Wanted: a fixed cylinder for the plunger that keeps a pump on full stroke. It screws into the pump's cover; zero is the cover face.

- Cover port: M27 x 2, threaded to 25 mm below the cover face, with a smooth 27.2 mm mouth 4 mm deep, fed with oil at 350 bar from behind. No outward leak at the thread.
- Plunger: 16.98 mm, hardened. Its inner tip travels between 33 and 2 mm; the fillet under its head comes in as far as 109 mm.
- A coil spring of 28 mm inside diameter surrounds the cylinder. Its fixed end needs a seat at 10 mm.
- The plunger's outer end is loaded sideways with 0.84 kN at 153 mm, plus a couple of 44 Nm.
- Quantity: 2,000 a year.

The spring leaves room for a tube of 25 mm with 1.5 mm to spare all round, and a 17 mm bore makes the wall 4 mm. At 350 bar the hoop stress at the bore is 35 × (12.5² + 8.5²) / (12.5² - 8.5²) = 95 MPa. The side load bends the foot of the tube with about 160 Nm, or 134 MPa. 42CrMo4 covers both without a hardening step, since the plunger is the hard partner.

The tube reaches 107 mm, as far as the plunger's fillet allows with nearly 2 mm to spare, to guide the plunger over the greatest length.

The bore runs straight through the threaded end, so it can be honed in one pass, and oil enters without a cross drilling. A 36 mm hexagon 10 mm high serves as spanner grip and spring seat. An O-ring sits on the neck below it.

The model, in build123d:

```python
"""Bias post."""

from math import sqrt
from build123d import *

POST_HEX_H = 10
POST_STUD_L = 22
BIAS_D = 17
BIAS_TUBE_D = 25
BIAS_POST_L = 107
BIAS_HEX = 36
BIAS_FILLET = 1.5
LARGE_STUD = 27
STUD_L = 14
STUD_NECK_L = 4
STUD_UNDERCUT = 1.5


def stud(d, length=STUD_L):
    return [(d / 2 - 1.5, -length), (d / 2, 1.5 - length), (d / 2, 0)]


def hex_blank(flats, h):
    """Round blank of a hexagon head, chamfered on top."""
    r = flats / sqrt(3) + 0.1
    return [(r, 0), (r, h - 1.6), (flats / 2 - 0.5, h)]


def post(d, flats, root, length):
    """Hexagon, and the stem that rises from it with a fillet."""
    r = d / 2
    return hex_blank(flats, POST_HEX_H) + [(r + root, POST_HEX_H), (r, POST_HEX_H + root, -root), (r, length - 1), (r - 1, length)]


BIAS_POST = post(BIAS_TUBE_D, BIAS_HEX, BIAS_FILLET, BIAS_POST_L)


def stud_neck(d):
    return d / 2 - STUD_UNDERCUT, -STUD_NECK_L, STUD_NECK_L


def turned(outline, *grooves):
    """Solid of revolution about z under an outline."""
    points = [(0, outline[0][1]), *outline, (0, outline[-1][1]), (0, outline[0][1])]
    with BuildPart() as part:
        with BuildSketch(Plane.XZ):
            with BuildLine():
                for a, b in zip(points, points[1:]):
                    if len(b) == 3:
                        RadiusArc(a[:2], b[:2], -b[2])
                    elif a[:2] != b:
                        Line(a[:2], b)
            make_face()
            for root, z, width in grooves:
                with Locations((root, z)):
                    Rectangle(root, width, align=Align.MIN, mode=Mode.SUBTRACT)
        revolve(axis=Axis.Z)
    return part.part


def hexagon(flats, z0, z1):
    with BuildPart() as part:
        with BuildSketch(Plane.XY.offset(z0)):
            RegularPolygon(flats / 2, 6, major_radius=False)
        extrude(amount=z1 - z0)
    return part.part


def screw_in(foot, flats, head):
    """Threaded stud with an O-ring neck under a hexagon."""
    with BuildPart() as part:
        add(turned(foot + head, stud_neck(2 * foot[-1][0])))
        add(hexagon(flats, foot[0][1], head[-1][1]), mode=Mode.INTERSECT)
    return part.part


with BuildPart() as part:
    add(screw_in(stud(LARGE_STUD, POST_STUD_L), BIAS_HEX, BIAS_POST))
    Hole(BIAS_D / 2)

result = part.part
```
